A battery row's M6 terminal has to stand on an earthed aluminium end plate, insulated for 701 V with at least 8 mm through air and 14 mm along surfaces, and this part carries it. The terminal is a bought brass insert, 13 mm long and 10 mm across its hexagon, with a 14 x 1.5 mm flange whose top must lie 22 mm above the plate; a bolt clamps a bar onto it with 4 kN, which takes about 4.8 N m of tightening. The plate's top is 12 mm wide and has two M4 threads 30 mm apart, on a line 8 mm inboard of the terminal's axis, while the cells rise beside the plate from 14 mm inboard; we build in 120,000 a year.

Plastic under a bolted joint creeps, and the joint then heats up. I therefore mould the post round its insert and let the insert's flange stand 1.5 mm proud. The bar bears on brass, and the 4 kN stays in metal. PBT with 30% glass is stiff, but the plain grade burns; I take the flame-retardant V0 grade.

- The column is 17 mm across and grips the hexagon, which takes the tightening torque. At least 2.5 mm of plastic surrounds its corners.
- The column ends 20.5 mm above the plate. From the insert's flange to the nearest screw washer the surface path is about 22 mm, against 14 asked.
- A hollow 11 mm wide and 6 mm deep from below keeps the wall near 3 mm. It leaves 3 mm of plastic under the insert.
- The foot is 24 x 42 x 3 mm with two 4.5 mm holes. It is set off-centre toward the plate and stops 0.5 mm short of the cells. A 1 mm radius joins it to the column.

CAD program (CadQuery, mm):

```python
"""Terminal post. Moulded round its insert, whose flange stands proud: the bolt clamps metal only."""

import math

import cadquery as cq

CLEAR = {3: 3.2, 4: 4.5, 5: 5.5, 6: 6.6}
DRAFT = 1
CELL_H = 130
POLE_H = 2
PLATE_T = 12
PLATE_H = 110
WEB_YS = (-50.5, -20.5, 20.5, 50.5)
TERMINAL_OUT, TERMINAL_Y, POST_D, POST_FLANGE = 14, (WEB_YS[2] + WEB_YS[3]) / 2, 17, 3
POST_H = CELL_H + POLE_H - PLATE_H
INSERT_L, INSERT_FLATS, INSERT_FLANGE = 13, 10, (14, 1.5)
POST_SCREWS = [(PLATE_T / 2 - TERMINAL_OUT, y - TERMINAL_Y) for y in WEB_YS[2:]]


def make_terminal_insert():
    corner = INSERT_FLATS / 2 / math.cos(math.pi / 6)
    hexagon = [
        (corner * math.cos(i * math.pi / 3), corner * math.sin(i * math.pi / 3))
        for i in range(6)
    ]
    groove = (
        cq.Workplane("XY", origin=(0, 0, 4 - INSERT_L))
        .circle(POST_D / 2)
        .circle((INSERT_FLATS - 1) / 2)
        .extrude(2.5)
    )
    return cq.Workplane("XY").polyline(hexagon).close().extrude(-INSERT_L).cut(groove)


flange = (
    cq.Workplane("XY", origin=(-1.5, 0, 0))
    .placeSketch(cq.Sketch().rect(24, 42).vertices().fillet(3))
    .extrude(POST_FLANGE, taper=DRAFT)
)
pillar = (
    cq.Workplane("XY", origin=(0, 0, POST_FLANGE))
    .circle(POST_D / 2)
    .extrude(POST_H - POST_FLANGE - INSERT_FLANGE[1], taper=DRAFT / 2)
)
core = (
    cq.Workplane("XY")
    .circle(POST_D / 2 - POST_FLANGE)
    .extrude(POST_H - INSERT_L - POST_FLANGE, taper=DRAFT)
)
screws = cq.Workplane("XY").pushPoints(POST_SCREWS).circle(CLEAR[4] / 2).extrude(POST_FLANGE)

post = (
    flange.union(pillar)
    .edges(cq.selectors.NearestToPointSelector((0, 0, POST_FLANGE)))
    .fillet(1)
    .cut(core)
    .cut(make_terminal_insert().translate((0, 0, POST_H)))
    .cut(screws)
)

result = post
```
